On each side of a small passenger cart, the plastic rear body panel needs a support that reaches out to it from the frame. The support starts on the flat outer face of a sloping frame rail, 210 mm from the cart's middle plane, and ends against the inner face of a 40 x 40 mm end plate at 606 mm, both centred 380 mm above the road. Allow for a person leaning on the panel with 500 N in any direction across the support, in rain and road spray; 120 are needed a year.

This is a plain cantilever, 606 - 210 = 396 mm long. Someone leaning on its end bends it with 500 N x 396 mm = 198 N m.

A 40 x 40 x 3 box tube matches the end plate's outline, so the plate closes the tube and can be welded along its edge. Its section modulus is about 4,700 mm³, which gives 42 MPa at the rail for a push square to a side. Across the corners it is about 3,600 mm³, so a diagonal push gives 55 MPa, the most in any direction. Mild steel S235 is ample, and the closed section is equally stiff up, down, forward and back.

Both ends are sawn square, since rail face and end plate are parallel. There are no holes. The stay is welded to the rail and powder coated with the frame.

CAD program (build123d, mm):

```python
"""Panel stay, along z: the origin is the middle of its outer end, at the end plate, and the rail's face lies at z = -396."""

import functools
from math import acos, radians, sin, tan
from build123d import *

RAIL_X = 190
RAIL = (40, 80, 3)
BEAM = (40, 40, 3)
CAP_T = 6
WALL = 3
PANEL_X = 615
STEEL = "mild steel S235"
BLACK = "black paint"
BEAM_X = PANEL_X - WALL - CAP_T


def rounded(points, closed=True):
    """A line through (u, v) or (u, v, corner radius)."""
    corners, edges, ends = [Vector(p[0], p[1]) for p in points], [], []
    for k, (p, corner) in enumerate(zip(points, corners)):
        if len(p) < 3 or p[2] <= 0:
            ends.append((corner, None, corner))
            continue
        a, b = (corners[k - 1] - corner).normalized(), (corners[(k + 1) % len(points)] - corner).normalized()
        half = acos(a.dot(b)) / 2
        ends.append((corner + a * (p[2] / tan(half)), corner + (a + b).normalized() * (p[2] / sin(half) - p[2]), corner + b * (p[2] / tan(half))))
    for k, (start, middle, end) in enumerate(ends):
        if middle is not None:
            edges.append(Edge.make_three_point_arc(start, middle, end))
        following = ends[(k + 1) % len(ends)][0]
        if (closed or k + 1 < len(ends)) and (following - end).length > 1e-5:
            edges.append(Edge.make_line(end, following))
    return Wire(edges)


def outline(points, plane=Plane.XY):
    """A face with rounded corners that looks along its plane's normal."""
    area = sum(a[0] * b[1] - a[1] * b[0] for a, b in zip(points, [*points[1:], points[0]]))
    return plane * Face(rounded(points if area > 0 else points[::-1]))


def oblong(x, y, radius, plane=Plane.XY):
    return outline([(s * x / 2, t * y / 2, radius) for s, t in ((-1, -1), (1, -1), (1, 1), (-1, 1))], plane)


def hollow_section(section, radius=None):
    w, h, wall = section
    radius = radius or 2 * wall
    return Face(oblong(w, h, radius).outer_wire(), [oblong(w - 2 * wall, h - 2 * wall, radius - wall).outer_wire()])


def tube(section, length, start=0, end=0, z=0, radius=None):
    """Box tube along z; a mitre rises toward +x."""
    extrude(Pos(0, 0, z - 100) * hollow_section(section, radius), length + 200)
    split(bisect_by=Plane((0, 0, z), z_dir=(-tan(radians(start)), 0, 1)), keep=Keep.TOP)
    split(bisect_by=Plane((0, 0, z + length), z_dir=(-tan(radians(end)), 0, 1)), keep=Keep.BOTTOM)


def made(material, finish, **more):
    def mark(make):
        make = functools.cache(make)
        make.entry = {"folder": make.__name__[5:], "material": material, "finish": finish, **more}
        return make
    return mark


@made(STEEL, BLACK)
def make_panel_stay():
    with BuildPart() as p:
        length = BEAM_X - RAIL_X - RAIL[0] / 2
        tube(BEAM, length, z=-length)
    return p.part


result = make_panel_stay()
```
